A floor robot climbs sills on small folding legs. This gear sits on the main wheel's axle and passes its drive into the leg.
- Axle: steel, 6 mm in diameter, with a flat 2.4 mm from its centre. The gear is held with retaining compound.
- Mate: a hardened steel idler, module 0.8, 15 teeth, no shift, 4 mm wide, 18 mm from the axle. It also rolls round this gear as the leg swings.
- Room: 4.4 mm between the leg's boss and its cover, and 28 mm in diameter.
- Leg: it turns on a pivot round the axle, and only this gear, in front of its boss, keeps it from sliding off.
- Torque: 0.6 N m when the small wheel slips, 1.2 N m at the motor's peak.
- Dust can enter, and the gear is not greased again in service.
- Quantity: 600,000 a year.

Eighteen millimetres to a 15-tooth idler of module 0.8 fixes 30 teeth, 25.6 mm over the tips. The face is 4 mm, like the idler's, which leaves 0.4 mm of end play in the gap.

At 1.2 N m the teeth carry 1.2/0.012 = 100 N, or 100/(4 × 0.8 × 0.37) = 84 MPa at the root. That is above the yield of acetal, and there is no room for a wider face, so the gear is steel.

It is a plain disc with straight teeth and a straight bore, which a press can make in one stroke. Sintering therefore gives the finished shape without cutting. Hardening protects it against the idler, and its pores hold oil.

The bore is 6.04 mm with its flat at 2.42 mm. The flat carries the torque, and the small gap holds the compound that stops the gear from rattling. The compound alone also holds the gear, and with it the leg, along the axle. Oil from the pores would weaken it, so it must be an oil-tolerant grade, and bore and axle are wiped with solvent before it goes on.

The part in CadQuery (millimetres):

```python
"""Sun gear."""

from math import acos, cos, degrees, pi, radians, sin, sqrt, tan
import cadquery as cq

RETAINER = 0.04
SUN = (0.8, 30, 0)
BACKLASH = 0.14  # of the module
FACE = 4
AXLE_D = 6
AXLE_FLAT = 2.4


def polar(r, angle):
    return r * cos(radians(angle)), r * sin(radians(angle))


def flatted(d, flat):
    """A shaft's section with a flat at that distance from its axis, on +x."""
    y = sqrt((d / 2) ** 2 - flat**2)
    return cq.Workplane("XY").moveTo(flat, -y).lineTo(flat, y).threePointArc((-d / 2, 0), (flat, -y)).close()


def root_radius(gear):
    module, count, shift = gear
    return module * (count / 2 - 1.25 + shift)


def teeth(gear):
    """Involute teeth of 20 degrees, one centred on +x."""
    module, count, shift = gear
    base, root, tip = module * count / 2 * cos(radians(20)), root_radius(gear), module * (count / 2 + 1 + shift)
    involute = lambda angle: tan(angle) - angle
    half = lambda r: degrees((pi / 2 + 2 * shift * tan(radians(20)) - BACKLASH / 2) / count + involute(radians(20)) - involute(acos(min(base / r, 1))))
    radii, pitch = (base, (base + tip) / 2, tip), 360 / count
    outline = cq.Workplane("XY").moveTo(*polar(root, -half(base)))
    for k in range(count):
        low, high = [[polar(r, k * pitch + way * half(r)) for r in radii] for way in (-1, 1)]
        if k:
            outline = outline.lineTo(*polar(root, k * pitch - half(base)))
        outline = (
            outline.lineTo(*low[0])
            .threePointArc(low[1], low[2])
            .lineTo(*high[2])
            .threePointArc(high[1], high[0])
            .lineTo(*polar(root, k * pitch + half(base)))
        )
    return outline.close()


gear = SUN
height = FACE
bore = flatted(AXLE_D + RETAINER, AXLE_FLAT + RETAINER / 2)

wheel = teeth(gear).extrude(height).cut(bore.extrude(height))

result = wheel
```
